Three of these carry the fingers of a small air gripper, 120 degrees apart, each sliding 1.5 mm inward from open in a greased aluminium T-slot 7 wide and 3.6 high with a 4.5 neck. Heights count from the slot's floor, radii from the gripper's axis, jaw open: the body's top is at 6 and its outside at radius 10, a cover reaches radius 5.6 with its underside at 5.3, a radial M2.5 finger screw sits at 8.2, and the finger presses with 10 N at 26. A hook, pushed down from above once the jaws are in, drives each jaw by a rail 4 wide and 1.1 thick on a 1.4 stem, sloping outward and down at 33 degrees to the axis, its underside at radius 2.8 at height 5; 3,000 jaws are needed a year.

The finger's overhang tips the jaw, so the foot must be long, hard and close-fitting. I mill it from 16MnCr5, case-harden it and grind the foot to 6.96 x 3.56.

The T-recess is 4.6 wide behind a 2 mm mouth, with lips 0.9 thick that the rail pulls on. Broaching suits 3,000 a year. Two cheeks beside the recess carry the foot on toward the axis. They end in a 120 degree nose, which leaves 0.26 mm between closed jaws. The foot's outer corners are cut off; square, they would stand 0.5 mm outside the body when open.

Ramps on neck and lips lead the hook in from above. The post is 4 x 2.5, and at the screw hole it sees 10 x 17.8 / 1.56 = 114 MPa.

The model, in FreeCAD:

```python
"""Base jaw.

x = 0 is the outer face, at radius 9.9 when open, and +x points outward; z = 0 is the foot's underside, 0.02 above the slot's floor.
BODY_H, SLOT_Z, COVER_Z and JAW_Z count from the gripper's base, 21 below that floor.
"""

import math
import FreeCAD as App
import Part
from FreeCAD import Vector

BODY_H = 27
BREAK = 0.15  # chamfer on mouths and small edges
SLOT_Z = 21
SLOT_W = 7
SLOT_H = 3.6
SLIDE_PLAY = 0.04  # 0.015 after anodising; each jaw is ground to match its slot
COVER_T = 0.7
STROKE = 1.5
JAW_REACH = 9.9  # axis to outer face, open
JAW_L = 6.8
JAW_W = 4
POST_T = 2.5
POST_RISE = 5
POST_ROOT = 0.5
FINGER_THREAD = 2.5  # M2.5 for the finger's screw
FINGER_RISE = 2.2
FOOT_CORNER = 0.6
NECK_L = 5
NECK_RAMP = 0.8  # the hook pushes the jaw outward by it on its way in
LIP_RAMP = 0.4  # leads the rail in behind the lips
NOSE_GAP = 0.15  # axis to the point of the 120 degree nose, closed
UNDER_COVER = 0.3  # room over jaws and hook
SLOPE = 33  # to the axis
HOOK_R = 2.8  # axis to a rail's underside at the top
HOOK_T = 1.1
STEM_H = 1.1
HOOK_PLAY = 0.05  # across the rail; the hook's travel takes it up
TEE_W = 4.6
TEE_MOUTH = 2
LIP_T = 0.9
BACKLASH = HOOK_PLAY / math.cos(math.radians(SLOPE))
COVER_Z = BODY_H - COVER_T
JAW_Z = SLOT_Z + SLIDE_PLAY / 2
FOOT_W = SLOT_W - SLIDE_PLAY
FOOT_H = SLOT_H - SLIDE_PLAY
NECK_H = COVER_Z - UNDER_COVER - JAW_Z
JAW_H = BODY_H + POST_RISE - JAW_Z
FINGER_Z = BODY_H + FINGER_RISE - JAW_Z
JAW_HOOK = Vector(HOOK_R - JAW_REACH, 0, NECK_H)  # top of the rail's underside, from the jaw's origin, while the rail's back pushes the jaw
LIP_EDGE_X = JAW_HOOK.x - BACKLASH + (NECK_H - FOOT_H + LIP_RAMP) * math.tan(math.radians(SLOPE))  # where a lip's ramp meets its working face


def prism(points, direction):
    return Part.Face(Part.makePolygon([*points, points[0]])).extrude(direction)


def side_prism(outline, half_width):
    """A prism from its (x, z) outline, half_width to each side of y = 0."""
    return prism([Vector(x, -half_width, z) for x, z in outline], Vector(0, 2 * half_width, 0))


def oblique_prism(outline):
    """A prism along the slope from its outline across a hook; the outline's y points out of the sloping face."""
    slope = math.radians(SLOPE)
    out = Vector(math.cos(slope), 0, math.sin(slope))
    down = Vector(math.sin(slope), 0, -math.cos(slope))
    start = JAW_HOOK - down * JAW_H
    return prism([start + Vector(0, x, 0) + out * y for x, y in outline], down * (2 * JAW_H))


def both_sides(half):
    """A closed outline from its half on the +x side."""
    return [*half, *[(-x, y) for x, y in reversed(half)]]


def foot_outline():
    """The jaw's foot from above, as (x, y): outer end at x = 0, nose toward the axis."""
    point = NOSE_GAP - (JAW_REACH - STROKE)
    flare = math.tan(math.radians(60))
    half = [(0, JAW_W / 2), (-FOOT_CORNER, FOOT_W / 2), (point + FOOT_W / 2 / flare, FOOT_W / 2), (-JAW_L, (-JAW_L - point) * flare)]
    return [*half, *[(x, -y) for x, y in reversed(half)]]


TEE = both_sides([  # across the slope, from the rail's underside
    (TEE_MOUTH / 2, -STEM_H), (TEE_MOUTH / 2, -HOOK_PLAY), (TEE_W / 2, -HOOK_PLAY), (TEE_W / 2, HOOK_T)])
ARM = both_sides([(TEE_W / 2, -LIP_T - HOOK_PLAY - JAW_L), (TEE_W / 2, -LIP_T - HOOK_PLAY)])

foot = prism([Vector(x, y, 0) for x, y in foot_outline()], Vector(0, 0, FOOT_H))
foot = foot.makeChamfer(BREAK, [e for e in foot.Edges if e.BoundBox.ZLength < FOOT_H / 2])

side = side_prism([(0, BREAK), (0, JAW_H), (-POST_T, JAW_H), (-POST_T, NECK_H), (NECK_RAMP - NECK_L, NECK_H), (-NECK_L, NECK_H - NECK_RAMP), (-NECK_L, BREAK)], JAW_W / 2)
root = Vector(-POST_T, 0, NECK_H)
side = side.makeFillet(POST_ROOT, [e for e in side.Edges if e.CenterOfMass.distanceToPoint(root) < 0.01])

jaw = foot.fuse(side).removeSplitter()
jaw = jaw.makeChamfer(BREAK, [e for e in jaw.Edges if e.CenterOfMass.z > JAW_H - 0.01])

# Sloping T-recess, and the way for the hook's arm between the cheeks
recess = oblique_prism(TEE).fuse(oblique_prism(ARM)).removeSplitter()
jaw = jaw.cut(recess).removeSplitter()

# Lead-in of the lips
jaw = jaw.cut(side_prism([(LIP_EDGE_X, FOOT_H - LIP_RAMP), (LIP_EDGE_X + LIP_RAMP, FOOT_H), (LIP_EDGE_X - LIP_RAMP, FOOT_H)], TEE_W / 2 - LIP_RAMP))
for y in (LIP_RAMP - TEE_W / 2, TEE_W / 2 - LIP_RAMP):
    jaw = jaw.cut(Part.makeCone(0, LIP_RAMP, LIP_RAMP, Vector(LIP_EDGE_X, y, FOOT_H - LIP_RAMP)))

finger = Vector(0, 0, FINGER_Z)
inward = Vector(-1, 0, 0)
sink_r = FINGER_THREAD / 2 + BREAK
jaw = jaw.cut(Part.makeCylinder(FINGER_THREAD / 2, JAW_L, finger, inward))
jaw = jaw.cut(Part.makeCone(sink_r, 0, sink_r, finger, inward))

result = jaw.removeSplitter()
Part.show(result)
```
